To stop a loaded welding table from creeping, we clamp the worm shaft that tilts it. You design the piece that presses on the shaft.

The shaft carries a hardened, dry steel drum, 29.6 mm across and 62 long, which must not be scored. Heights from the shaft's axis: the underside of a fixed block is at 28 mm, with a vertical 10 mm guide bore above it. Across the top of that bore a 12 mm steel pin slides parallel to the shaft. Its underside is a ramp of 18°, 52.5 mm up at the bore's centre when locked and falling toward the knob. It pushes down with 1.7 kN and backs off to give about 1.3 mm of lift.

The drum must resist at least 5 N m; assume friction of 0.15. There is 21 mm free to each side of the shaft's axis. We build 300 machines a year with one lock each.

A flat pad would give 1,700 × 0.15 × 0.0148 = 3.8 N m, which is too little. A square vee raises the sum of the two face forces to 2.4 kN, and so the hold to 5.3 N m.

Brass C360 is softer than the drum, so the shoe wears and the shaft stays clean. It also turns easily. The blank is a 28 mm head with a 9.9 mm stem; the vee and the sloped end are milled afterwards.

The head spans heights 9 to 26 mm, which leaves 2 mm under the block for the 1.3 mm lift. The drum touches the vee 10.5 mm up, just inside its lower edges, along lines about 18.6 mm long. A 9.5 mm slot clears the vee's apex and leaves 9 mm of brass above it.

The stem has 0.1 mm of play in its guide. Its end is cut to the ramp's 18°, so the pin bears on a face, at 1,700 / 77 = 22 MPa along the stem.

CAD program (build123d, mm):

```python
"""Lock shoe. About the worm's axis, which lies along X: a square vee on the drum, and a stem that ends in the ramp's slope."""

from math import radians, sqrt, tan
from build123d import *

WORM_MODULE = 25.4 / 12
WHEEL_TEETH = 40
WORM_D = 25.4
WORM_CENTRES = (WORM_MODULE * WHEEL_TEETH + WORM_D) / 2
WORM_TIP = WORM_D + 2 * WORM_MODULE
RAMP_ANGLE, RAMP_DROP = 18, 2.5  # too steep to stick; amid the shoe it lies so far under the pin's axis
SHOE_D, SHOE_FROM, SHOE_TO, SHOE_SLOT, SHOE_BORE, SHOE_PLAY = 28, 9, 26, (9.525, 17), 10, 0.1  # heights over the worm's axis


def half_section(*corners):
    """The half section of a round piece about Z. A corner is (diameter, z) or (diameter, z, chamfer)."""
    with BuildSketch() as flat:
        Polygon(*[(corner[0] / 2, corner[1]) for corner in corners], align=None)
        for d, z, *size in corners:
            if size:
                chamfer(flat.vertices().sort_by_distance((d / 2, z, 0))[0], size[0])
    return Plane.XZ * flat.sketch


SHOE_STEM, SHOE_TOP, SHOE_VEE = SHOE_BORE - SHOE_PLAY, WORM_CENTRES - RAMP_DROP, WORM_TIP / sqrt(2)
SHOE_END = SHOE_TOP + SHOE_STEM / 2 * tan(radians(RAMP_ANGLE)) + 0.5


def lock_shoe_blank():
    return half_section((0, SHOE_FROM), (SHOE_D, SHOE_FROM, 0.5), (SHOE_D, SHOE_TO, 0.5), (SHOE_STEM, SHOE_TO), (SHOE_STEM, SHOE_END, 0.3), (0, SHOE_END))


wide, floor = SHOE_SLOT
with BuildPart() as part:
    revolve(lock_shoe_blank(), Axis.Z)
    with BuildSketch(Plane.YZ):
        Polygon((-SHOE_VEE, 0), (SHOE_VEE, 0), (wide / 2, SHOE_VEE - wide / 2), (wide / 2, floor), (-wide / 2, floor), (-wide / 2, SHOE_VEE - wide / 2), align=None)
    extrude(amount=SHOE_D, both=True, mode=Mode.SUBTRACT)
    split(bisect_by=Plane(Location((0, 0, SHOE_TOP), (0, RAMP_ANGLE, 0))), keep=Keep.BOTTOM)

result = part.part
```
